The furnace's cooling air leaves through its top cover, some 85 m³/h by estimate. Fingers must stay out, and people will lean on the cover with 80 N.

Datum is the bench under the middle of the front, y back, z up, mm. The top is flush at z 430. In front the door's upper lip ends at y 50. Behind it stands a hot sheet frame, y 65 to 66, with two slots 26 wide at x ±100, z 410 to 412, for hooking in; its top edge, z 427, is folded back to y 80 and must not be touched. The side panels' lips are at x ±154.5. The rear panel's inner face is y 389, with fixings at x ±80, z 418. A heat shield lies below, top z 420, rear edge z 426, from y 112 to 378; air also comes out in front of it.

The surface should stay below 60 °C and survive ethanol. No screws on top, please. Quantity: 1,000 a year.

The cover is a shallow tray of 1 mm stainless 304, laser-cut and bent, with all four edges folded down. It hooks in at the front and is screwed from behind, which keeps the top free of screws. The front fold is 20 mm deep and turns back toward the frame. Two 24 mm tongues go through the frame's slots and reach 1.5 mm past it. The sheet itself stays 2 mm above the frame's hot edge.

The air leaves through 30 slots of 6 × 24 mm, too narrow for a finger. Together they open 41 cm², so 85 m³/h passes at about 5.8 m/s. They form a ring. Its front row lies ahead of the heat shield, where the air from below it comes out, and the middle of the cover stays closed to spills.

The side folds are 16 mm deep. If each takes half of the 80 N over 330 mm, it sees 40 × 330 / 4 / 43 = 77 MPa. They stand 0.5 mm from the side panels.

The model, in CadQuery:

```python
"""Top cover."""

import cadquery as cq

WIDTH, DEPTH, HEIGHT = 385, 390, 430
SKIN = 1
BEND = 2 * SKIN
POST_W = 38
SIDE_X = WIDTH / 2
POST_X = SIDE_X - POST_W
OPEN_X = POST_X - 0.5
BACK_Y = DEPTH - SKIN
COVER_Y = 55
COVER_LIP = 20
FRAME_Y = 65
VENT_W, VENT_L, VENT_PITCH, VENTS = 6, 24, 29, 10
VENT_Y, VENT_STEP, VENT_ROWS = 98, 41, 7
TONGUE_W = 24
TONGUE_PITCH = 200
PILOT = 3.2
BOTH = (-1, 1)

REAR_SCREWS = [(s * 80, HEIGHT - 12) for s in BOTH]


def block(half_width, y0, y1, z0, z1):
    """A box centred on x, between the given y and z limits."""
    return cq.Workplane(origin=(0, y0, z0)).box(2 * half_width, y1 - y0, z1 - z0, centered=(True, False, False))


low, x = HEIGHT - COVER_LIP, OPEN_X - BEND

# Top with its front and back lips, the front one returned under the cover
front_back = (
    block(x, COVER_Y, BACK_Y, low, HEIGHT)
    .edges("|X and (>Z or <Y)")
    .fillet(BEND)
    .cut(
        block(x, COVER_Y + SKIN, BACK_Y - SKIN, low + SKIN, HEIGHT - SKIN)
        .edges("|X and (>Z or <Y)")
        .fillet(BEND - SKIN)
    )
    .cut(block(x, FRAME_Y - 0.5, BACK_Y - SKIN, low, low + SKIN))
)

# Top with its side lips
sides = (
    block(OPEN_X, COVER_Y + BEND, BACK_Y - BEND, low + 4, HEIGHT)
    .edges("|Y and >Z")
    .fillet(BEND)
    .cut(
        block(OPEN_X - SKIN, COVER_Y + BEND, BACK_Y - BEND, low + 4, HEIGHT - SKIN)
        .edges("|Y and >Z")
        .fillet(BEND - SKIN)
    )
)

tongues = (
    cq.Workplane(origin=(0, FRAME_Y, low))
    .pushPoints([(s * TONGUE_PITCH / 2, 0) for s in BOTH])
    .rect(TONGUE_W, 5)
    .extrude(SKIN)
)

# Vents run round the edge of the top
vent_plane = cq.Workplane(origin=(0, VENT_Y + VENT_STEP * (VENT_ROWS - 1) / 2, HEIGHT))
vent_rows = (
    vent_plane.rarray(VENT_PITCH, VENT_STEP * (VENT_ROWS - 1), VENTS, 2)
    .slot2D(VENT_L, VENT_W, 90)
    .extrude(-SKIN)
)
vent_columns = (
    vent_plane.rarray(VENT_PITCH * (VENTS - 1), VENT_STEP, 2, VENT_ROWS - 2)
    .slot2D(VENT_L, VENT_W, 90)
    .extrude(-SKIN)
)

rear_holes = (
    cq.Workplane("XZ", origin=(0, DEPTH, 0))
    .pushPoints(REAR_SCREWS)
    .circle(PILOT / 2)
    .extrude(7)
)

cover = front_back.union(sides).union(tongues).cut(vent_rows).cut(vent_columns).cut(rear_holes)

result = cover
```
